- Anchors the lower end of a gas spring that holds a vehicle's bonnet open.
- It stands on a cross beam 20 wide. Datum: the beam's top face, and the upright plane that the spring's ball stud bears on.
- The beam has two 5.5 through holes on its centre line, 30 and 55 inboard of that plane.
- The stud has an M6 thread 12 long. Its axis is 16 above the beam and over its centre line. The ball's centre lies 11 inboard of the plane, and the spring's end is 15 across.
- A rib of the shut bonnet comes down to 28 above the beam.
- Load: 60 N from the spring. When the bonnet is forced past its stop, 250 N pulls across the beam and 43° upward.
- Used on both sides of the vehicle; 60 a year.
- Splashed by the front wheels.

The stud needs an upright face beside a foot on the beam, so this is an angle, cut and folded from 3 mm S355, then painted black, as the wheels' splash would rust it bare.

The upward part of the 250 N pull is 170 N. It acts 12.5 mm from the middle of the upright leg and bends it with 2.1 N m. Over the 20 mm width that is 71 MPa. The sideways part, 183 N, twists the leg with 2.3 N m, which adds about 40 MPa of shear. S355 bears both.

The foot is as wide as the beam and runs inboard under the ball, with two 5.5 mm holes over those in the beam. The stud's 6.6 mm hole is 16 mm up. That leaves 5.5 mm between the spring's end and the foot. The nearer screw is far enough inboard for its head to clear the spring.

The leg ends 26 mm above the beam, just under the shut bonnet's rib, with its corners cut off. The bracket is symmetrical about the beam's centre line, so one shape serves both sides when turned round.

The model, in build123d:

```python
"""Strut bracket. Stands on the foremost beam; y = 0 is the face that a ball stud bears on."""

from build123d import *

ARCH_Z = 412
HINGE_Y = 328
RIB_W = 36
STRUT_FOOT = (-400, 448)
STRUT_FACE, STRUT_BOLTS, BRACKET_T = HINGE_Y - RIB_W / 2, (255, 280), 3
BAR = 20
FLOOR_Z = ARCH_Z + BAR
CLEAR = {3: 3.4, 4: 4.5, 5: 5.5, 6: 6.6, 8: 9, 10: 11}  # clearance holes


def flat(plane, points):
    """Points in the plane's own x and y; those given in space are dropped onto it."""
    return [p if len(tuple(p)) == 2 else tuple(plane.to_local_coords(Vector(p)))[:2] for p in points]


def plate(plane, outline, t, holes=(), windows=()):
    """A flat of sheet on the plane. holes: (diameter, centres); windows: outlines."""
    with BuildSketch(plane) as blank:
        Polygon(*flat(plane, outline), align=None)
        for d, centres in holes:
            with Locations(*flat(plane, centres)):
                Circle(d / 2, mode=Mode.SUBTRACT)
        for window in windows:
            with BuildSketch(mode=Mode.SUBTRACT) as opening:
                Polygon(*flat(plane, window), align=None)
                fillet(opening.vertices(), 1)
    extrude(blank.sketch, t, dir=plane.z_dir)


def fold(plane, a, b, angle, t):
    """A bend of inner radius t along the edge a-b, which has the sheet on its right; a positive angle folds up. Gives the flange's plane: x along the edge, y outward."""
    start, end = (plane.from_local_coords(p) for p in (a, b))
    edge, lift = Plane(start, end - start, plane.z_dir), 2 * t if angle > 0 else -t
    section = Face(Wire.make_polygon([start, end, end + edge.z_dir * t, start + edge.z_dir * t]))
    revolve(section, Axis(start + edge.z_dir * lift, edge.x_dir * (1 if angle > 0 else -1)), abs(angle))
    return Plane(edge.location * Pos(0, 0, lift) * Rot(angle, 0, 0) * Pos(0, 0, -lift))


def rectangle(x0, y0, x1, y1):
    return [(x0, y0), (x1, y0), (x1, y1), (x0, y1)]


rise = STRUT_FOOT[1] - FLOOR_Z - 2 * BRACKET_T
with BuildPart() as bracket:
    plate(Plane.XY, rectangle(-BAR / 2, STRUT_BOLTS[0] - STRUT_FACE - 10, BAR / 2, -BRACKET_T), BRACKET_T, [(CLEAR[5], [(0, y - STRUT_FACE) for y in STRUT_BOLTS])])
    leg = fold(Plane.XY, (-BAR / 2, -BRACKET_T), (BAR / 2, -BRACKET_T), 90, BRACKET_T)
    plate(leg, [(0, 0), (BAR, 0), (BAR, rise + 4), (BAR - 6, rise + 10), (6, rise + 10), (0, rise + 4)], BRACKET_T, [(CLEAR[6], [(BAR / 2, rise)])])

result = bracket.part
```
